Requirements for the bearing of a turning key in an attic hatch. One sits in each face of the hatch, guides the key and covers its hole. The pole that works the hatch pushes and pulls through it.

- Hole in the hatch: 15.5 mm across, through a 3 mm skin, with wood behind it on the room side only.
- Key: flat steel, 10 × 3 mm, turning 45° either way.
- Outside the hatch, a cross pin on one face and the key's own shoulder on the other stand 3.1 mm off the surface.
- Inside, a moving latch part lies 5.3 mm below the surface on the loft side.
- Push or pull: up to about 100 N.
- The same part must fit both faces.
- Two a hatch, 60,000 a year.

The part turns with the key, so its round hub is the bearing and the key only needs a slot. The slot is 10.4 × 3.4 mm, a loose fit on 10 × 3.

A 22 mm flange covers the 15.5 mm hole and bears on a ring of about 190 mm² round it; 100 N gives some 0.5 MPa on the skin. At 2.5 mm thick it leaves 0.6 mm under pin or shoulder, 1.2 mm in all. A 3 mm flange would leave 0.1 mm at each face, 0.2 mm in all. That is too little for a timber hatch: its 29 mm of pine swells by some 0.07 mm for each 1% of moisture it takes up, so about 3% more would use up the play and the key would bind.

The hub is 15 mm across. Its 5 mm length passes the skin and still clears the latch part. It is bored to 11.6 mm, which clears the key's corners and avoids a thick lump. Glass-filled nylon is moulded in one piece, with draft running away from the flange's underside both ways and no undercut.

The part in FreeCAD (millimetres):

```python
"""Rose. One in each face of the hatch carries the turning key; the flange stands on z = 0."""

import math

import FreeCAD as App
import Part
from FreeCAD import Vector

ROSE_D = 22
ROSE_T = 2.5  # leaves the key play for the hatch's swelling
HUB_D = 15
HUB_L = 5
HUB_BORE = 11.6
KEY_SLOT = (10.4, 3.4)

rose_draft = ROSE_T * math.tan(math.radians(1))
hub_draft = HUB_L * math.tan(math.radians(0.5))


def rectangle(length, width, z):
    x, y = length / 2, width / 2
    return Part.makePolygon(
        [
            Vector(-x, -y, z),
            Vector(x, -y, z),
            Vector(x, y, z),
            Vector(-x, y, z),
            Vector(-x, -y, z),
        ]
    )


# flange and hollow hub, drafted away from z = 0
profile = Part.makePolygon(
    [
        Vector(0, 0, 0),
        Vector(HUB_BORE / 2, 0, 0),
        Vector(HUB_BORE / 2 + hub_draft, 0, -HUB_L),
        Vector(HUB_D / 2 - hub_draft, 0, -HUB_L),
        Vector(HUB_D / 2, 0, 0),
        Vector(ROSE_D / 2, 0, 0),
        Vector(ROSE_D / 2 - rose_draft, 0, ROSE_T),
        Vector(0, 0, ROSE_T),
        Vector(0, 0, 0),
    ]
)
rose = Part.Face(profile).revolve(Vector(0, 0, 0), Vector(0, 0, 1), 360)

# key slot, widening towards the top of the flange
key_slot = Part.makeLoft(
    [
        rectangle(*KEY_SLOT, 0),
        rectangle(KEY_SLOT[0] + 2 * rose_draft, KEY_SLOT[1] + 2 * rose_draft, ROSE_T),
    ],
    True,  # solid
    True,  # ruled
)

result = rose.cut(key_slot)
Part.show(result)
```
